Three level hoops of 40 mm square tube guard the front camera and sonars on a subsea plough. Their centres stand 0, 300 and 580 mm above the lowest one, and their straight backs lie in one upright plane. Two uprights must tie these backs together from inside the cage, so that a swinging sling or hose can't spread the hoops; allow 2 kN midway between two of them. Nothing may stand above the top hoop's upper face or below the lowest hoop's underside. Sea water must be able to get in and out of any hollow. Four are needed a year.

Each upright touches three hoops, so a straight length is enough. I use the hoops' own kind of section, 40 by 40 by 3 mm square tube in S355. Its flat face lies on the hoops' flat faces and takes a fillet weld down each side.

The length is 620 mm: 580 between the outer hoops' centres plus half a tube at each end. It therefore finishes flush with the top and bottom of the cage.

The longest bay is 300 mm. With 2 kN in its middle the moment is at most 150 N m, and the tube's section modulus of about 4700 mm³ brings that to 32 MPa.

It is sawn square at both ends. The ends stay open, so the tube floods by itself and needs no drilled hole.

The part in build123d (millimetres):

```python
"""Cage back bar. Its lower end is at z = 0, 20 below the lowest hoop's centre; CAGE_TOP and CAGE_HOOPS are heights above the sole of the plough's share."""

from build123d import *

BAR = (40, 40, 3)
CAGE_TOP = 3820
CAGE_HOOPS = (3220, 3520, 3800)


def hollow(section):
    """A hollow section: (width, height, wall) with corners of twice the wall, or (diameter, wall)."""
    *size, wall = section
    with BuildSketch() as sketch:
        if len(size) == 1:
            Circle(size[0] / 2)
            Circle(size[0] / 2 - wall, mode=Mode.SUBTRACT)
        else:
            RectangleRounded(*size, 2 * wall)
            RectangleRounded(size[0] - 2 * wall, size[1] - 2 * wall, wall, mode=Mode.SUBTRACT)
    return sketch.sketch


with BuildPart() as part:
    extrude(hollow(BAR), CAGE_TOP - CAGE_HOOPS[0] + BAR[0] / 2)

result = part.part
```
